Two screw-driven robot axes each need a ring that holds the thrust bearings in their block and centres the motor's housing. That makes 120 a year.

Distances count outward from the block's outer face.
- Seat: 17 in diameter, 15 deep. Two bearings, each 6 wide, fill its inner end. Each may be up to 0.12 narrower.
- Only the outer ring may be touched; its face starts at 9.6 diameter.
- Block: four M3 threads on a 23.5 circle, at 45° to the axes.
- Lock nut: 12.5 across, from 1 to 6 out. It turns with the screw.
- Motor housing: bore 30, slides on over this part and butts on the block.

The screw pushes outward with up to 1,090 N. Housing and bearings must share one axis.

Nose and rim must be concentric, because one enters the bearing seat and the other centres the housing. I turn both in one chucking from stainless 303, then drill the holes.

The nose is 16.96 mm across and 3.5 long. The bearings leave 3 mm of seat, so the flange stands 0.5 off the block. Even with both bearings 0.12 narrow, 0.26 mm remains and the nose still clamps them.

The rim is 29.96 mm across and 3 thick, with 0.04 play in the housing.

A 13.5 mm bore lets the lock nut turn with 0.5 mm all round and keeps the nose on the outer ring. Inside the nose's chamfer, the contact runs from 13.5 to 16.4 mm, about 67 mm². Then 1,090 N gives 16 MPa.

Four 3.4 mm holes take the M3 screws, which carry about 270 N each.

CAD program (CadQuery, mm):

```python
"""Slim retainer; z = 0 is its outer face, 3.5 out from the block, and z points in toward the bearings."""

import cadquery as cq

CLEAR = {2.5: 2.9, 3: 3.4, 4: 4.5, 5: 5.5, 6: 6.6, 8: 9}
BREAK = 0.3
NOSE = 3

flange, gap, fit, bolt = 3, 0.5, 0.04, 3
bearing_d = 17
abutment = 13.5
retainer_d, retainer_pcd = 30, 23.5

RETAINER_L = flange + gap + NOSE

# Nose and rim as (radius, height), from the nose's tip to the outer face.
nose, rim = (bearing_d - fit) / 2, (retainer_d - fit) / 2
retainer_profile = [
    (nose - BREAK, RETAINER_L),
    (nose, RETAINER_L - BREAK),
    (nose, flange),
    (rim, flange),
    (rim, BREAK),
    (rim - BREAK, 0),
]

retainer = (
    cq.Workplane("XZ")
    .polyline([(abutment / 2, RETAINER_L), *retainer_profile, (abutment / 2, 0)])
    .close()
    .revolve(360, (0, 0, 0), (0, 1, 0))
)

bolt_holes = (
    cq.Workplane("XY")
    .polarArray(retainer_pcd / 2, 45, 360, 4)
    .circle(CLEAR[bolt] / 2)
    .extrude(flange)
)

result = retainer.cut(bolt_holes)
```
